- Drives and carries a toy robot weighing 420 g; each of its two boots has two of these.
- Datum: the middle of the tyre, on the axle, positive toward the gears.
- Axle: a fixed 2 mm steel pin, greased. Thrust faces stand at -4.15 and 8.65.
- Tyre: rubber, 20 mm outside, 8 mm wide, with a 14.4 mm bore.
- Driven by a nylon gear of 36 teeth, module 0.5, 20° pressure angle, 13.92 mm away. Its teeth lie from 4.6 to 8.1, and are shifted in by 0.35 module once the nylon has taken up moisture. The wheel must turn 1.8 times as fast as that gear.
- Loads: if one wheel jams, the drive puts 0.1 N m on it. A 70 N push on the toy's head can put 37 N on one wheel.
- Runs at about 150 rpm, indoors.
- The factory will need 400,000 a year.

A ratio of 1.8 from 36 teeth means 20 teeth here. Moulding the gear and rim in one piece saves a press fit and keeps them turning together. Acetal runs well against both steel and the nylon gear.

At 0.1 N m and a 5 mm pitch radius the teeth carry 20 N. Over 3.5 mm of contact and with a form factor of 0.32, that is 20 / (3.5 x 0.5 x 0.32) = 36 MPa, which acetal stands. The teeth run from 4 to 8.5, a little past the driver at both ends.

The rim is 15 mm, so the tyre stretches by 0.6 mm and grips. It is cored from the far side to a thin rim and a 1.2 mm web, for even walls there. The gear stays solid, 3.5 mm from bore to tooth root, so it sets the cooling time and must be packed well against voids.

The 2.15 mm bore runs the full 12.5 mm, so 37 N averages only 1.5 MPa on the pin. The same length leaves 0.15 mm of play at each end. The tyre's load acts 2.25 mm from the bore's middle, which raises the pressure at the far end to 1.5 x (1 + 6 x 2.25 / 12.5) = 3.1 MPa; acetal stands that too.

CAD program (CadQuery, mm):

```python
"""Wheel. A rim, cored from one side, with its gear moulded on the other."""

import math
import cadquery as cq

TYRE_W = 8
RIM_D = 15
MODULE, PRESSURE, SHIFT, BACKLASH = 0.5, 20, 0.35, 0.12  # small gears are shifted out and large ones in
WHEEL_TEETH = 20
WHEEL_END = 8.5
GEAR_BORE = 2.15
PIN_BOSS_D = 3.9


def teeth(count, shift):
    """The outline of an involute spur gear, with one tooth on the x axis."""
    pitch, slope = MODULE * count / 2, math.radians(PRESSURE)
    base, root, tip = pitch * math.cos(slope), pitch - MODULE * (1.25 - shift), pitch + MODULE * (1 + shift) - 0.06 * (count < 12)
    thick = MODULE * (math.pi / 2 + 2 * shift * math.tan(slope)) - BACKLASH / 2

    def flank(r, side, k):
        turn = math.acos(min(base / r, 1))
        half = thick / (2 * pitch) + math.tan(slope) - slope - math.tan(turn) + turn
        angle = side * half + 2 * math.pi * k / count
        return r * math.cos(angle), r * math.sin(angle)

    low = max(base, root)
    middle = (low + tip) / 2
    outline = cq.Workplane("XY").moveTo(*flank(root, -1, 0))
    for k in range(count):
        if k > 0:
            outline = outline.lineTo(*flank(root, -1, k))
        if low > root:
            outline = outline.lineTo(*flank(low, -1, k))
        outline = (
            outline.threePointArc(flank(middle, -1, k), flank(tip, -1, k))
            .lineTo(*flank(tip, 1, k))
            .threePointArc(flank(middle, 1, k), flank(low, 1, k))
        )
        if low > root:
            outline = outline.lineTo(*flank(root, 1, k))
    return outline.close()


half = TYRE_W / 2
rim = (
    cq.Workplane("XZ")
    .polyline([
        (0, -half),
        (PIN_BOSS_D / 2 + 0.2, -half),
        (PIN_BOSS_D / 2 + 0.3, half - 1.2),
        (RIM_D / 2 - 1.4, half - 1.2),
        (RIM_D / 2 - 1.3, -half),
        (RIM_D / 2 - 0.4, -half),
        (RIM_D / 2 - 0.08, 0.5 - half),
        (RIM_D / 2, half),
        (0, half),
    ])
    .close()
    .revolve(360, (0, 0, 0), (0, 1, 0))
)
gear = teeth(WHEEL_TEETH, SHIFT).extrude(WHEEL_END - half).translate((0, 0, half))
wheel = rim.union(gear).faces(">Z").workplane(origin=(0, 0, 0)).hole(GEAR_BORE)

result = wheel
```
